Two swinging latches hold the door of an indoor pet gate, and this is the piece that a finger turns down to shut and up to open. It pivots on a 5 mm bush, in a space 2.25 mm high that it shares with a 0.5 mm wave washer. With the pivot as datum, the keeper's 5 mm neck stands 22.5 mm away, level with it, in a groove 2.2 mm wide; wood and assembly can shift the neck by 1.1 mm nearer or further. Hinge knuckles begin 37.9 mm from the pivot. A dog pushing the door loads the piece with 25 N at the keeper, square to its plane, and a dog lifting the door must not work it loose. It meets wet muzzles and a damp cloth, and 40,000 are made a year.

A flat plate fits the low space, and at 40,000 a year it is pierced and blanked from strip in one stroke, tumbled and coated black. S355 at 1.52 mm leaves 0.73 mm for the wave washer and runs freely in the 2.2 mm groove.

The pivot hole is 5.4 mm. Beside it 10.4 mm of width remains, so 25 N x 22.5 mm gives 140 MPa, well under the 355 MPa yield.

The slot opens downwards, so the hook drops over the neck and its closed end rests there. It is 8.6 mm wide. The nose swings at 26.15 mm from the pivot and the neck reaches 25 mm, which leaves the 1.1 mm asked for. The mouth flares to guide the neck in.

Above the nose's tip the slot is undercut. If the door is lifted and pulls away, the neck seats behind the tip instead of pushing the hook open.

The outline, 39.5 x 18 mm with rounded corners, ends 7.4 mm short of the knuckles.

CAD program (OpenSCAD, mm):

```openscad
// Latch hook.

$fn = 96;

LATCH_GAP = 5;
SCREW_EDGE = 7.5;
PIVOT_EDGE = 10; // from the door's free edge
REACH = PIVOT_EDGE + LATCH_GAP + SCREW_EDGE; // pivot to keeper
EYE = 9;
NECK = 6.5;
NOSE = 8;
HOOK_T = 1.52; // 16 gauge
BUSH_D = 5;
HOOK_HOLE = BUSH_D + 0.4;
// flanks: the nose clears a keeper that stands 1.1 off either way
SLOT_IN = REACH - 3.8;
SLOT_OUT = REACH + 4.8;
HOOK_SLOT = [ // the nose is undercut, so that a pull or a lift on the door draws the hook shut; flared below
    [REACH - 7, -EYE, 2], [SLOT_IN, -3, 3], [SLOT_IN, BUSH_D / 2, BUSH_D / 2],
    [SLOT_OUT, BUSH_D / 2, BUSH_D / 2], [SLOT_OUT, -2, BUSH_D / 2],
    [SLOT_OUT - 2, -5.5, 2], [SLOT_OUT, -EYE, 1.4]
];
HOOK_OUTLINE = [ // x, y, radius
    [-EYE, -EYE, 7], [REACH / 2, -NECK, 5], each HOOK_SLOT, [REACH + NOSE, -EYE, 1.4],
    [REACH + NOSE, EYE, 5], [REACH - 6, EYE, 5], [REACH / 2, NECK, 5], [-EYE, EYE, 7]
];

function xy(p) = [p[0], p[1]];
function unit(v) = v / norm(v);

// arc of radius r that rounds the corner p between its neighbours a and b
function corner_arc(a, p, b, r) =
    let (
        u = unit(a - p),
        v = unit(b - p),
        half = acos(u * v) / 2,
        centre = p + unit(u + v) * r / sin(half),
        from = p + u * r / tan(half) - centre,
        start = atan2(from[1], from[0]),
        turn = 180 - 2 * half,
        sweep = -sign(cross(u, v)) * turn,
        steps = ceil($fn * turn / 360)
    )
    [for (i = [0:steps]) centre + r * [cos(start + sweep * i / steps), sin(start + sweep * i / steps)]];

module rounded_polygon(outline) {
    n = len(outline);
    polygon([
        for (i = [0:n - 1])
            each corner_arc(
                xy(outline[(i + n - 1) % n]), xy(outline[i]), xy(outline[(i + 1) % n]),
                outline[i][2]
            )
    ]);
}

module latch_hook() {
    linear_extrude(HOOK_T)
        difference() {
            rounded_polygon(HOOK_OUTLINE);
            circle(d = HOOK_HOLE);
        }
}

latch_hook();
```
